A lineman pulls a 241 mm lever with a hook stick to wind a circuit breaker's closing spring, and this crank, on the lever's 18 mm shaft of quenched and tempered 42CrMo4, passes the motion to a ratchet pawl. Seen from the front at rest and measured from the shaft's axis, the pawl's 10 mm pin lies at 38 mm and 250°, and a return spring of 22 to 41 N hooks on a 5 mm peg at 40 mm and 100°; the crank swings 40° anticlockwise between two fixed stop pins, 14 mm across, at 42.5 mm and 223.4° and at 32 mm and 170°. The pawl pushes back with up to 0.7 kN, and a full pull of 200 N against the end stop gives 200 N × 0.241 m = 48 N m. The place is under a hood, in damp air; 1,500 cranks are needed a year.

Pawl pin, spring peg and both stops can all be served in one plane, so the crank is a flat plate, 7.94 mm thick, cut by laser. S355 is strong enough and welds to the shaft, which its 18.2 mm hole slips over. The shaft's 42CrMo4 would harden and crack beside a cold weld, so the joint is preheated to about 250 °C, welded with low-hydrogen filler and cooled slowly.

The two arms double as stop faces. At rest the round end of the pawl's arm, 12 mm in radius, lies on one stop pin; after 40° the flank of the spring's arm meets the other. No third arm is needed.

The end stop gives the worst load. It touches 27.7 mm along the spring's arm, so a full pull makes 48 N m / 0.0277 m = 1.74 kN. Where the 18 mm wide arm leaves the hub, that is 1,740 N × 14.5 mm / 429 mm³ = 59 MPa. A light spring alone would not need such a width. The pawl's arm is 24 mm wide, which leaves 7 mm beside the reamed pin hole.

The part in build123d (millimetres):

```python
"""Hand crank."""

import math
from build123d import *

def polar(r, angle):
    return Vector(r * math.cos(math.radians(angle)), r * math.sin(math.radians(angle)))


def heading(v):
    return math.degrees(math.atan2(v.Y, v.X))


def asind(x):
    return math.degrees(math.asin(x))


PL8 = 7.94
HAND_AT = Vector(-128, 340)
PIN_D = 10
HAND_ARM = 38
HAND_ANGLE = 250
RETURN_ARM = 40
RETURN_ANGLE = 100
PAWL_AT = HAND_AT + polar(HAND_ARM, HAND_ANGLE)
PEG_D = 5
HAND_D = 18
HAND_EYE_R = 12
RETURN_ARM_R = 9
CUT = Mode.SUBTRACT


def arm(p, r1, q, r2):
    """Adds two circles and their tangents to the open sketch."""
    p, q = Vector(p), Vector(q)
    way, lean = heading(q - p), 90 - asind((r1 - r2) / (q - p).length)
    a, b, c, d = p + polar(r1, way - lean), q + polar(r2, way - lean), q + polar(r2, way + lean), p + polar(r1, way + lean)
    add(Face(Wire([Edge.make_line(a, b), Edge.make_three_point_arc(b, q + polar(r2, way), c), Edge.make_line(c, d), Edge.make_three_point_arc(d, p - polar(r1, way), a)])))


def holes(d, *places):
    """Cuts round holes in the open sketch."""
    with Locations(*(places or [(0, 0)])):
        Circle(d / 2, mode=CUT)


RETURN_PEG = HAND_AT + polar(RETURN_ARM, RETURN_ANGLE)


def make_finger(hub, seat, t, arms, *drilled):
    """A small lever that is welded on a shaft: straight arms as (half width, end), and holes as (diameter, place)."""
    with BuildPart() as finger:
        with BuildSketch():
            Circle(hub / 2)
            for r, end in arms:
                arm((0, 0), r, end, r)
            holes(seat + 0.2)
            for d, at in drilled:
                holes(d, at)
        extrude(amount=t)
    return finger.part


pin, peg = PAWL_AT - HAND_AT, RETURN_PEG - HAND_AT

result = make_finger(32, HAND_D, PL8, [(HAND_EYE_R, pin), (RETURN_ARM_R, peg)], (PIN_D, pin), (PEG_D, peg))
```
